The front and back of a linear guide carriage must wipe the rail clean and keep the grease in. This is the rubber that does it. y is from the rail's centre, z from a plane 4.6 mm above the bed.
- Rail: 20 wide, top at z 13.4, ball grooves at its sides, waist 13 wide.
- It is bonded to a steel plate 0.91 mm thick, which lies flat on the end cap and stands about 1.8 mm off the rail.
- M2 screw heads, 4 mm across, at y ±11, z 20.2, and a grease nipple about 8 mm across at 0, 20.2, must bear on bare steel.
- Cap behind: 42.8 wide, from z 1. The machine table passes at z 25.4.
- Side strips end against its back and must be trapped.
- 2.5 m/s both ways, mist and fine chips, -20 to 80 °C; the carriage's drag stays under 10 N.

Two jobs get two lips. The outer one stands 2 mm forward of the seal's face and presses 0.3 mm onto the rail all round, to push chips off. The inner one, at the back, only touches the rail's outline and skims grease back into the carriage. A valley between them, 0.9 mm off the rail, lets each move alone. Only one lip presses, which holds down drag; the force is to be tested.

Nitrile rubber suits the grease and temperature. It is moulded directly over the steel, 1.75 mm thick in all, so about 0.84 mm covers the plate's front. Windows of 5 mm at the screws and 8.2 mm at the nipple leave the steel bare, because rubber under a head would creep and loosen it.

The outline is 42.4 mm wide and reaches z 24.7, inside the cap's width and 0.7 mm below the table. It covers the upper part of the side strips' ends, from z 1 up, and so keeps them in.

The part in build123d (millimetres):

```python
"""End seal."""

from math import sqrt
from build123d import *

RAIL_W = 20
RAIL_H = 18
BED_GAP = 4.6
WAIST_Y, WAIST_TOP, WAIST_FOOT = 6.5, 5.6, 2.4
RAIL_TOP = RAIL_H - BED_GAP
BALL_D = 3.969  # 5/32 inch, picked in steps of 0.002 to set the preload
ROW_Y, UPPER_Z, LOWER_Z = RAIL_W / 2, RAIL_TOP, 7.2  # loaded rows
BOTTOM = 1
SCREW_CLEAR = 2.4
SEAL_SCREW = (11, 20.2)
CORNER = 2.2
PORT_Z = 20.2
SEAL_T, SEAL_W, SEAL_TOP, CORE_TOP = 1.75, 42.4, 24.7, 24.4
CORE_T, CORE_RIM = 0.91, 0.85
WINDOW_W, SCREW_WINDOW_D, CORE_PORT_D = 8.2, 5, 6.5
LIP_H, LIP_TIP, LIP_FLAT, LIP_PRESS = 2, 0.55, 0.4, 0.3
LIP_ROOT = [(8.3, 16.1), (12.4, 13), (12.4, 8.4), (11.6, 6.6), (11, 5), (11, 3), (12.2, 0)]
VALLEY_X, VALLEY_GAP, VALLEY_TOE = 1.3, 0.9, 8.2  # between the outer and the inner lip, shut at its foot
CORE_OPENING = [(8.8, 15.2), (11.8, 12.6), (11.8, 8.2), (8.6, 5), (8.6, 3), (9.8, BOTTOM + CORE_RIM)]
CORE_CORNER_R = 0.6


def both(*points):
    """Points of one side and their mirror images, in order round the section."""
    return [*points, *((-y, z) for y, z in reversed(points))]


def rail_section(gap, toe=None):
    """The rail above the floor, larger all round by gap; toe is its half width at the floor, if that differs."""
    r = BALL_D / 2 - gap
    chord, waist, shift = sqrt(r * r - gap * gap), WAIST_Y + gap, 0.4 * gap
    with BuildSketch() as section:
        with BuildLine():
            top = Line((0, RAIL_TOP + gap), (ROW_Y - chord, RAIL_TOP + gap))
            groove = RadiusArc(top @ 1, (ROW_Y + gap, UPPER_Z - chord), -r)
            ridge = Line(groove @ 1, (ROW_Y + gap, LOWER_Z + chord))
            groove = RadiusArc(ridge @ 1, (ROW_Y - chord, LOWER_Z - gap), -r)
            Polyline(groove @ 1, (waist, WAIST_TOP - shift), (waist, WAIST_FOOT + shift),
                     (toe or waist + WAIST_FOOT + shift, 0), (0, 0), top @ 0)
        make_face()
        mirror(about=Plane.YZ)
    return section.sketch


def clipped(width, top):
    """One side of a plate with clipped corners, from the bottom up."""
    y = width / 2
    return [(y - CORNER, BOTTOM), (y, BOTTOM + CORNER), (y, top - CORNER), (y - CORNER, top)]


def core_outline():
    y, low, high = SEAL_W / 2 - CORE_RIM, BOTTOM + CORE_RIM, SEAL_TOP - CORE_RIM
    return both(*CORE_OPENING, (y - CORNER, low), (y, low + CORNER), (y, high - CORNER), (y - CORNER, high),
                (WINDOW_W / 2 + CORE_RIM, high), (WINDOW_W / 2, CORE_TOP))


def make_seal_core():
    with BuildPart() as core:
        with BuildSketch(Plane.YZ) as blank:
            Polygon(*core_outline(), align=None)
            fillet(blank.vertices(), CORE_CORNER_R)
            with Locations((0, PORT_Z)):
                Circle(CORE_PORT_D / 2, mode=Mode.SUBTRACT)
            with Locations(*both(SEAL_SCREW)):
                Circle(SCREW_CLEAR / 2, mode=Mode.SUBTRACT)
        extrude(amount=CORE_T)
    return core.part


def lip_room():
    """The inside of both lips: the outer one presses on the rail and seals, the inner one only skims grease off it."""
    sections = [(0, rail_section(0)), (LIP_FLAT, rail_section(0)), (VALLEY_X, rail_section(VALLEY_GAP, VALLEY_TOE)),
                (SEAL_T + LIP_H, rail_section(-LIP_PRESS))]
    with BuildPart() as room:
        for x, section in sections:
            with BuildSketch(Plane.YZ.offset(x)):
                add(section)
        loft(ruled=True)
    return room.part


def seal_windows(start):
    """The core lies bare where the nipple and the screw heads bear."""
    with BuildPart() as windows:
        with BuildSketch(Plane.YZ.offset(start)):
            with Locations((0, PORT_Z)):
                Circle(WINDOW_W / 2)
                Rectangle(WINDOW_W, WINDOW_W, align=(Align.CENTER, Align.MIN))
            with Locations(*both(SEAL_SCREW)):
                Circle(SCREW_WINDOW_D / 2)
        extrude(amount=SEAL_T)
    return windows.part


tip, hollows = rail_section(LIP_TIP - LIP_PRESS), [lip_room(), seal_windows(0), make_seal_core()]
with BuildPart() as seal:
    with BuildSketch(Plane.YZ):
        Polygon(*both(*clipped(SEAL_W, SEAL_TOP)), align=None)
    extrude(amount=SEAL_T)
    with BuildSketch(Plane.YZ.offset(SEAL_T)):
        Polygon(*both(*reversed(LIP_ROOT)), align=None)
    with BuildSketch(Plane.YZ.offset(SEAL_T + LIP_H)):
        add(tip)
    loft(ruled=True)
    for hollow in hollows:
        add(hollow, mode=Mode.SUBTRACT)
    split(bisect_by=Plane.XY.offset(BOTTOM))

result = seal.part
```
